Strain relief for the back of a 4.47 mm square fibre plug, 20,000 a year.

Take the plug's front face as datum. The body ends in a flat face at 24.5 mm. From there a plastic tail sticks out: neck 2.6 mm across up to 26 mm, then a head 3.0 mm across up to 28.5 mm, tapered over the last millimetre. The strain relief has to stay on this tail in normal handling and be fitted by hand.

A lead 0.9 mm thick leaves through it. It must be free to slide up to 1.2 mm lengthwise when the plug is mated and should not bend tighter than 30 mm radius.

When stored, the plug lies flat on its side under a strip of tape, so nothing may stand out beyond the body's 4.47 mm.

I mould it in TPE, soft enough to push over the tail and to bend with the lead.

The mouth rests on the body's rear face and is 4.47 mm across there, as wide as the body, so the plug still lies flat. Inside, a 2.6 mm bead closes behind the 3.0 mm head and holds the boot on.

The outside stays almost straight to 29.5 mm, past the end of the tail, so that the wall over the head is stout. From there it tapers evenly to 2.3 mm at 38 mm: the boot yields more toward the tip, and the lead bends gradually. The bore narrows with it to 1.1 mm, which leaves 0.2 mm of play for the lead to slide. The bend radius under a side pull is to be tested.

The part in FreeCAD (millimetres):

```python
"""LC boot."""

import FreeCAD as App
import Part
from FreeCAD import Vector

PLAY = 0.2
LEAD_D = 0.9
LEAD_SLIP = LEAD_D + PLAY  # the lead slides in the boot when the plug is mated
TAIL_RAMP = 1
LC_SIDE = 4.47
LC_BACK_END, LC_TAIL_NECK, LC_TAIL_D, LC_TAIL_Z, LC_TAIL_END = 24.5, 2.6, 3, 26, 28.5
LC_BOOT_TIP, LC_BOOT_END = 2.3, 38


def turned(*profile):
    """A round piece from its (diameter, z) corners."""
    points = [Vector(d / 2, 0, z) for d, z in profile]
    face = Part.Face(Part.makePolygon(points + points[:1]))
    return face.revolve(Vector(0, 0, 0), Vector(0, 0, 1), 360)


result = turned(
    (LC_TAIL_D, LC_BACK_END),
    (LC_SIDE, LC_BACK_END),
    (LC_SIDE - 0.2, LC_TAIL_END + 1),
    (LC_BOOT_TIP, LC_BOOT_END),
    (LEAD_SLIP, LC_BOOT_END),
    (LC_TAIL_NECK, LC_TAIL_END + 0.5),
    (LC_TAIL_D - 0.1, LC_TAIL_END - TAIL_RAMP),
    (LC_TAIL_D, LC_TAIL_Z),
    (LC_TAIL_NECK, LC_TAIL_Z),
    (LC_TAIL_NECK, LC_BACK_END + 0.5),
)
Part.show(result)
```
